Each arm of our desktop humanoid needs a link from the upper arm down to the elbow servo. Take the elbow axis as datum.

The upper arm ends 19 mm above the axis in a flat face of 1.5 mm sheet, with four countersunk 2.2 mm holes, 4.5 either side of the centre across the axis and 8 either side along it; screws come through from above. The servo has a round horn at each end, 18.5 across and 35 over both outer faces, with M2.5 threads on a 13 mm circle. Centre screws with 7 mm heads stand out of both horns and are already in when the link goes on. The idler horn can float 0.7 inward and 0.3 outward. The servo swings 90° each way, and the corners of its nose sweep a radius of 13.5. It stalls at 1.7 N m. Two per robot makes 2,000 a year.

At stall the servo pushes 1,700 N mm through this piece. The screws to the upper arm lie in two rows 9 mm apart, two to a row, so each pulls 1,700 / 9 / 2 = 94 N. I choose 2 mm 5052-H32 because it can be tapped for M2 with five turns of thread, and no nuts are needed inside the fork.

The blank is laser-cut and folded into a U, with legs 35 apart inside and 18.5 wide, like the horns. The idler horn's float takes up the error of the two bends. The base's inner face is 17 from the axis, 3.5 outside the servo's sweep.

Each leg ends in an open notch 7.5 wide between two ears, so the fork slides over the centre screws' heads. That leaves three of the four horn holes in use: 1,700 / (3 x 6.5) = 87 N on each screw of the driven leg.

CAD program (build123d, mm):

```python
"""Elbow fork. The elbow axis is the z axis, and the upper arm lies toward -y."""

import math
from build123d import *

T = 1.5
T_HEAVY = 2
M2 = 2
CLEAR_M25 = 2.7
HORN_FACE = 17.5
HORN_D = 18.5
HORN_PCD = 13
NOTCH_D = 7.5
FORK_W = HORN_D
ELBOW_REACH = 19
EAR = 2.75
BASE_HOLES = [(x, y) for x in (-4.5, 4.5) for y in (-8, 8)]


def outline(*corners):
    """A polygon; a third number rounds that corner."""
    with BuildSketch() as shape:
        Polygon(*[c[:2] for c in corners], align=None)
        for x, y, radius in (c for c in corners if len(c) == 3):
            fillet(shape.vertices().sort_by_distance((x, y, 0))[0], radius)
    return shape.sketch


def panel(x0, x1, y0, y1, radius=0):
    return outline(*[(x, y, radius) if radius else (x, y) for x, y in ((x0, y0), (x1, y0), (x1, y1), (x0, y1))])


def pairs(*points):
    return [(s * x, y) for x, y in points for s in (-1, 1)]


def circle_of(pcd, angles=(0, 90, 180, 270)):
    return [(pcd / 2 * math.cos(math.radians(a)), pcd / 2 * math.sin(math.radians(a))) for a in angles]


def holes(diameter, points):
    with Locations(*points):
        Circle(diameter / 2, mode=Mode.SUBTRACT)


def fold(plane, start, end, angle, t=T):
    """Bends the sheet that lies on plane, left of the edge from start to end, toward the plane's normal.
    Returns the plane of the new flange: origin across from start, y away from the bend."""
    a, b = (plane.from_local_coords(p) for p in (start, end))
    root = Plane(a, x_dir=a - b, z_dir=plane.z_dir)
    hinge = Axis(a + plane.z_dir * (2 * t if angle > 0 else -t), root.x_dir * math.copysign(1, angle))
    section = Face(Wire.make_polygon([a, b, b + plane.z_dir * t, a + plane.z_dir * t]))
    revolve(section, hinge, abs(angle))
    turn = lambda v: v.rotate(Axis((0, 0, 0), hinge.direction), abs(angle))
    return Plane(hinge.position + turn(a - hinge.position), x_dir=turn(root.x_dir), z_dir=turn(root.z_dir))


def fork_end(*root, turn=0):
    """A fork's leg from its root corners to two ears and the notch that passes the horn's centre screw."""
    spot = lambda x, y: Vector(x, y).rotate(Axis.Z, turn)
    side, notch, ear = FORK_W / 2, NOTCH_D / 2, HORN_PCD / 2
    with BuildSketch() as leg:
        with BuildLine():
            Polyline(spot(-side, 0), *root, spot(side, 0))
            ThreePointArc(spot(side, 0), spot(ear, EAR), spot(notch, 0))
            ThreePointArc(spot(notch, 0), spot(0, -notch), spot(-notch, 0))
            ThreePointArc(spot(-notch, 0), spot(-ear, EAR), spot(-side, 0))
        make_face()
    return leg.sketch


THREE = (0, 180, 270)  # the horn holes that a fork uses


def u_base(reach, half_span, width, shift=0, t=T, play=0):
    """The base of a U and its two bends, with the play toward -z; returns the base's plane."""
    base = Plane((shift, -reach, 0), x_dir=(1, 0, 0), z_dir=(0, 1, 0))
    x, y = width / 2, half_span - t
    extrude(base * panel(-x, x, -y, y + play), t, dir=base.z_dir)
    fold(base, (x, y + play), (-x, y + play), 90, t)
    fold(base, (-x, -y), (x, -y), 90, t)
    return base


def leg_planes(half_span, t=T):
    return Plane.XY.offset(half_span), Plane.XY.offset(-half_span - t)


reach = ELBOW_REACH
half_span = HORN_FACE

with BuildPart() as part:
    base = u_base(reach, half_span, FORK_W, t=T_HEAVY)
    with BuildSketch(*leg_planes(half_span, T_HEAVY)):
        add(fork_end(*pairs((FORK_W / 2, 2 * T_HEAVY - reach))))
        holes(CLEAR_M25, circle_of(HORN_PCD, THREE))
    extrude(amount=T_HEAVY)
    with BuildSketch(base), Locations(*BASE_HOLES):
        Circle(M2 / 2)
    extrude(amount=T_HEAVY, mode=Mode.SUBTRACT)

result = part.part
```
